Two of these parts form the fork of an exoskeleton's elbow, one on each side of the upper arm. Datum: the shoulder axis, x forward, z up, arm hanging.

- The arm's side face has M8 threads at (-12, -214) and (12, -238), and 8 mm dowels standing 9 mm out at (16, -211) and (-16, -241).
- The elbow pin is 15 mm and lies at (45, -305). The forearm's hub, 22 mm in radius, turns against the part's inner side from 10° to 120°.
- The cylinder that bends the elbow pushes on a pin at (19, -346). That pin sits in a boss with a 16 mm press-fit spigot, 10 mm long.

The cylinder's 7.9 kN is shared by the two. If the hand jams, the elbow's 380 N·m passes through both to the arm, with the force at the hand's clamp, 467 mm from the elbow pin. Twelve a year.

Everything here lies in one plane, so the cheek is a flat plate of 7075-T6, 10 mm thick to suit the boss's spigot. It is milled from both sides and anodised.

The outline is a belt round the holes: 22 mm radius at the elbow pin, like the hub, 14 mm at the boss and 10 mm at the arm's corners. That leaves 6 mm of wall round the 16 mm seat. Half the cylinder's push, 3.9 kN over 16 × 10 mm, is 25 MPa there.

The dowels are 44 mm apart, and their middle is 91 mm from the elbow pin. With the hand jammed, its force of 380 / 0.467 = 814 N adds up to 74 N·m there, so each plate passes up to 227 N·m. A dowel carries 5.2 kN from that and 0.2 kN of the force itself. Those 5.4 kN over 8 × 9 mm are 75 MPa on its hole, far below the 500 MPa or so at which 7075-T6 yields. The M8 screws go through 9 mm clearance holes and only clamp.

A 22 mm hole at (17, -274) takes out weight, with more than 20 mm of metal left to the elbow bore and the nearest screw. The plate has no handed features and serves all four places.

The model, in CadQuery:

```python
"""Elbow cheek."""

import math
import cadquery as cq

ELBOW_AT = (45, -305)
CLEAR = {2.5: 2.7, 3: 3.4, 4: 4.5, 5: 5.5, 6: 6.6, 8: 9, 10: 11}
SMALL = dict(bore=15, hub=44)
SMALL_HUB = SMALL["hub"] / 2
PLATE = 10
EYE_BOSS = 16
ELBOW_LEVER = (19, -346)
DOWEL = 8
ELBOW_SCREWS = [(-12, -214), (12, -238)]
ELBOW_DOWELS = [(16, -211), (-16, -241)]


def around(items):
    """Each item with the one that follows it."""
    return zip(items, [*items[1:], items[0]])


def polar(radius, degrees, centre=(0, 0)):
    return centre[0] + radius * math.cos(math.radians(degrees)), centre[1] + radius * math.sin(math.radians(degrees))


def lobes(plane, circles):
    """The outline that a belt takes round circles (u, v, radius), anticlockwise."""
    normals = []
    for a, b in around(circles):
        du, dv = b[0] - a[0], b[1] - a[1]
        normals.append(math.degrees(math.atan2(dv, du) - math.acos((a[2] - b[2]) / math.hypot(du, dv))))
    belt = cq.Workplane(plane)
    for k, (u, v, r) in enumerate(circles):
        sweep = (normals[k] - normals[k - 1]) % 360
        start, middle, end = [polar(r, normals[k - 1] + sweep * t, (u, v)) for t in (0, 0.5, 1)]
        belt = belt.lineTo(*start) if k else belt.moveTo(*start)
        belt = belt.threePointArc(middle, end)
    return belt.close()


def on_face(body, points):
    """Points (x, z) on the +y face of the plate."""
    face = cq.Workplane("ZX", origin=(0, PLATE / 2, 0))
    return body.copyWorkplane(face).pushPoints([(z, x) for x, z in points])


cheek = lobes(
    "XZ",
    [(-18, -211, 10), (-18, -245, 10), (*ELBOW_LEVER, 14), (*ELBOW_AT, SMALL_HUB), (18, -211, 10)],
).extrude(PLATE / 2, both=True)
cheek = on_face(cheek, [(17, -274)]).hole(2 * 11)

for d, points in [(SMALL["bore"], [ELBOW_AT]), (EYE_BOSS, [ELBOW_LEVER]), (DOWEL, ELBOW_DOWELS)]:
    cheek = on_face(cheek, points).cskHole(d, d + 0.6, 90)
cheek = on_face(cheek, ELBOW_SCREWS).hole(CLEAR[8])

result = cheek
```
